- Two of these per drone hang the body's main frame and two equipment trays from the tubes that join the wings. 400 a year.
- Datum: y aft from the nose, z up from the floor; the part stands upright, lengthwise.
- Wing tube sleeves through it: 27.2 mm at (513, 302.3) and 12 mm at (633, 295).
- Main frame: 3 mm thick, front face at y 528, top at z 315; it crosses this part.
- Front tray: top at z 207, ending at the frame. Rear tray: top at z 255, starting there.
- A 3 mm crossbar with a tab 16 mm high enters at y 455 to 458, z 296.
- Wing leads cross at (576, 298) in a bundle about 36 × 12 mm.
- The body's shell is close above: its inside is at about z 323 over the large sleeve. Ahead of y 496 a hatch ledge comes down to about z 318.
- Load: 8 kg of body and contents at 4 g, half on each, 160 N.
- Low mass; dry, −10 to 45 °C.

Every load here lies in one plane, so a flat plate does the job. I laser-cut it from 3 mm plywood and varnish it. The battery packs, 3.9 kg, stand at y 298, the 2 kg payload at 622 and the other 2.1 kg around 570, so the load hangs at about y 450. That is 63 mm ahead of the large sleeve's axis. The small sleeve, 120 mm behind the large one, holds the plate down with 160 × 63 / 120 = 84 N. The large one bears both, 244 N on 27.2 × 3 mm, only 3 MPa. The openings depend on the strips that they leave. Three strips carry the 84 N past the lead window. The thinnest narrows to 6.6 × 3 mm in the 32 mm between the window's rounded corners. A third of the 84 N bends it to 28 × 16 / 21.8 = 21 MPa, and the pull along it adds 5. Birch plywood takes over 30 along its face grain, so I cut the plate from that, with the grain lengthwise. It holds, but with little to spare: the openings must not grow.

The sleeves pass 27.4 and 12.2 mm holes, which leave a bond line. About 4 mm of wood remains above the large one.

Rib and frame are halved into each other: a slot 3.2 mm wide runs up from below to z 285, and the frame is slotted from above. Ahead of it a leg 28 mm wide goes down to the front tray. Behind it an 89 mm foot stands on the rear tray. Both edges are bonded.

The crossbar's tab has a 3.2 × 16.2 mm slot. A 44 × 18 mm window passes the wing leads. Two round holes and one long one take out wood between the load paths.

The part in FreeCAD (millimetres):

```python
"""Pod rib."""

import FreeCAD as App
import Part
from FreeCAD import Vector

GLUE = 0.1
PLY = 3
MAIN_FRAME_Y = 528
BATTERY_TRAY_Z = 207
AVIONICS_TRAY_Z = 255
POD_RIB_JOINT_Z = 285
PLUG_BAR_Y = 455
PLUG_BAR_TAB = 16
MAIN_PLUG_Z = 296
WING_Y, WING_Z = 718, 286  # trailing edge
JOINER = (-205, 16.3)
SLEEVE_D = 27.2
REAR_PIN = (-85, 9)
PIN_SLEEVE_D = 12
ROOT_PLUG = (-142, 12)


def plate(points, thick):
    """A flat piece, about its middle plane."""
    corners = [Vector(x, y, -thick / 2) for x, y in points]
    face = Part.Face(Part.makePolygon(corners + corners[:1]))
    return face.extrude(Vector(0, 0, thick))


def windows(*outlines):
    """Cutters for rounded windows."""
    cutters = []
    for (x, y), width, length, radius in outlines:
        if width == length == 2 * radius:
            cutter = Part.makeCylinder(radius, 2 * PLY, Vector(x, y, -PLY))
        else:
            cutter = Part.makeBox(width, length, 2 * PLY, Vector(x - width / 2, y - length / 2, -PLY))
            if radius:
                cutter = cutter.makeFillet(radius, [e for e in cutter.Edges if e.BoundBox.ZLength > PLY])
        cutters.append(cutter)
    return cutters


def round_window(middle, d):
    return middle, d, d, d / 2


def make_pod_rib():
    """Hangs the main frame and both trays on the wing's two sleeves.

    Drawn flat: x here is the drone's y (aft), y is its z (up), and the thickness lies about z = 0.
    """
    front, rear, low, deck = MAIN_FRAME_Y - GLUE, MAIN_FRAME_Y + PLY + GLUE, BATTERY_TRAY_Z + GLUE, AVIONICS_TRAY_Z + GLUE
    in_wing = lambda at: (WING_Y + at[0], WING_Z + at[1])
    rib = plate([(500, low), (front, low), (front, POD_RIB_JOINT_Z + GLUE), (rear, POD_RIB_JOINT_Z + GLUE), (rear, deck), (620, deck), (645, 285), (645, 308),
                 (rear, 320), (502, 320.5), (494, 311), (PLUG_BAR_Y - 5, 311), (PLUG_BAR_Y - 5, 280)], PLY)
    return rib.cut(windows(round_window(in_wing(JOINER), SLEEVE_D + 2 * GLUE), round_window(in_wing(REAR_PIN), PIN_SLEEVE_D + 2 * GLUE),
                           (in_wing(ROOT_PLUG), 44, 18, 6), round_window((503, 260), 32), round_window((477, 291), 24), ((576, 272), 70, 16, 6),
                           ((PLUG_BAR_Y + PLY / 2, MAIN_PLUG_Z), PLY + 2 * GLUE, PLUG_BAR_TAB + 2 * GLUE, 0)))


result = make_pod_rib()
Part.show(result)
```
